- Job: cover the motor and control board of a flat wing servo, take its case screws and carry its rear mounting point.
- Datum: centre of the underside, z up. The joint is at z = 18.5, where the outline is 10 × 30 mm, corners R1.3.
- Motor: Ø10 at y = −6.6, end face at z = 4.1, solder tags down to z = 1.9.
- Board: x −1.7 to −0.7, y 0 to 11.5, lower edge at z = 2.2.
- Mating spigot from above: outline 8.75 × 25.55 mm, corners R3.175, 1 mm deep; it stands only at y −12.8 to −10.8 and y 0 to 3.6, clear of the lead seal.
- Screws: four M1.4 × 0.3 at (±3.6, ±13.5), reaching 2.5 mm below the joint.
- Lead seal at the y = +15 end, directly under the joint: rubber neck 2.7 × 4.9 mm, to be squeezed about 0.3 mm each way.
- Wing frame: 3 mm hole at y = 0, z = −3.7, in an ear 1.8 mm thick at mid-thickness; about 25 N across it.
- Quantity: 15,000 a year.

This is a deep thin box with threads, milled from 6061-T6. The bay is 8.8 × 25.6 mm over a 0.8 mm floor, leaving 0.6 mm side walls. Its R3.2 corners let a stout cutter reach 17.7 mm down, and below the mouth's chamfer they leave 0.68 mm of metal beside each M1.4 thread. A tight corner would leave the thread no wall.

The motor is as thick as the case, so its 10.1 mm bore opens both broad faces. I widen the openings to 3.5 mm windows to clear the thin edges, and stop them at z = 4, just under the motor. Bay and threads are open from the joint side and share a set-up.

The notch is 2.4 × 4.6 mm, open at the joint, so the seal drops in with its lead and is squeezed as the case closes. A lead-in guides it. The rear ear is 10.1 mm wide with R2 corners, and the light load asks nothing more of it.

The part in CadQuery (millimetres):

```python
"""Bottom case. Origin: the middle of the underside.

A "depth" is measured down from the top of the closed servo case, which lies HEIGHT above the underside.
"""

import cadquery as cq

LENGTH, WIDTH, HEIGHT = 30, 10, 35.5
CORNER_R, EDGE_BREAK = 1.3, 0.25
LOWER_SEAM = 17
LUG_T = 1.8
LUG_R = 2
LUG_HOLE = 3
LUG_HOLE_BREAK = 0.2
FOOT_LUG_W, FOOT_LUG_TIP, FOOT_LUG_HOLE = 10.1, 41.9, 39.2  # width and two depths
SCREW_PITCH_X, SCREW_PITCH_Y = 7.2, 27
WINDOW_W = 3.5
WINDOW_END = 31.5
BAY_W, BAY_L, BAY_R, BAY_FLOOR = 8.8, 25.6, 3.2, 0.8  # room for the electronics
LEAD_IN, THIN_LEAD_IN = 0.3, 0.2  # the second where a wall or a short seat has no room for more
CASE_SCREW_D, CASE_SCREW_PITCH = 1.4, 0.3
CASE_TAP_DEPTH = 3.2
CASE_DRILL_DEPTH = 4.2
MESH_CENTRES = [4.4, 4.9, 4.9, 4.9, 5.7]
OUTPUT_Y = LENGTH / 2 - 6.6
PIN_A_Y = OUTPUT_Y - MESH_CENTRES[4]
PIN_B_Y = PIN_A_Y - MESH_CENTRES[1]
MOTOR_Y = PIN_B_Y - MESH_CENTRES[0]
MOTOR_BORE = 10.1
NOTCH_W = 2.4
NOTCH_H = 4.6
SCREW_SPOTS = [(sx * SCREW_PITCH_X / 2, sy * SCREW_PITCH_Y / 2) for sy in (1, -1) for sx in (1, -1)]


def z(depth):
    return HEIGHT - depth


case = (
    cq.Workplane("XY")
    .rect(WIDTH, LENGTH)
    .extrude(z(LOWER_SEAM))
    .edges("|Z")
    .fillet(CORNER_R)
    .faces("<Z")
    .edges()
    .chamfer(EDGE_BREAK)
)

lug = (
    cq.Workplane("YZ")
    .center(0, z(FOOT_LUG_TIP) / 2)
    .rect(FOOT_LUG_W, -z(FOOT_LUG_TIP))
    .extrude(LUG_T / 2, both=True)
    .edges("|X and <Z")
    .fillet(LUG_R)
)
for side in (">X", "<X"):  # mounting hole
    lug = (
        lug.faces(side)
        .workplane(origin=(0, 0, z(FOOT_LUG_HOLE)))
        .cskHole(LUG_HOLE, LUG_HOLE + 2 * LUG_HOLE_BREAK, 90, LUG_T)
    )
case = case.union(lug)

bay = (
    cq.Workplane("XY", origin=(0, 0, BAY_FLOOR))
    .rect(BAY_W, BAY_L)
    .extrude(HEIGHT)
    .edges("|Z")
    .fillet(BAY_R)
)
case = case.cut(bay)
bay_rim = case.faces(">Z").val().innerWires()[0]
case = case.newObject(bay_rim.Edges()).chamfer(THIN_LEAD_IN)

# motor bore and windows
motor = cq.Workplane("XY", origin=(0, MOTOR_Y, z(WINDOW_END)))
case = case.cut(motor.circle(MOTOR_BORE / 2).extrude(HEIGHT))
case = case.cut(motor.box(WIDTH, WINDOW_W, HEIGHT, centered=(True, True, False)))

# notch for the grommet
case = case.cut(
    cq.Workplane("XY", origin=(0, LENGTH / 2, z(LOWER_SEAM) - NOTCH_H))
    .box(NOTCH_W, LENGTH / 2, NOTCH_H, centered=(True, True, False))
)
# its lead-in
case = case.cut(
    cq.Workplane("XZ", origin=(0, LENGTH / 2, z(LOWER_SEAM)))
    .polygon(4, 2 * (NOTCH_W / 2 + LEAD_IN))
    .extrude(LENGTH / 4)
)

# tapped M1.4
case = (
    case.copyWorkplane(cq.Workplane("XY", origin=(0, 0, z(LOWER_SEAM))))
    .pushPoints(SCREW_SPOTS)
    .hole(CASE_SCREW_D, CASE_TAP_DEPTH)
    .pushPoints(SCREW_SPOTS)
    .hole(CASE_SCREW_D - CASE_SCREW_PITCH, CASE_DRILL_DEPTH)
)

result = case
```
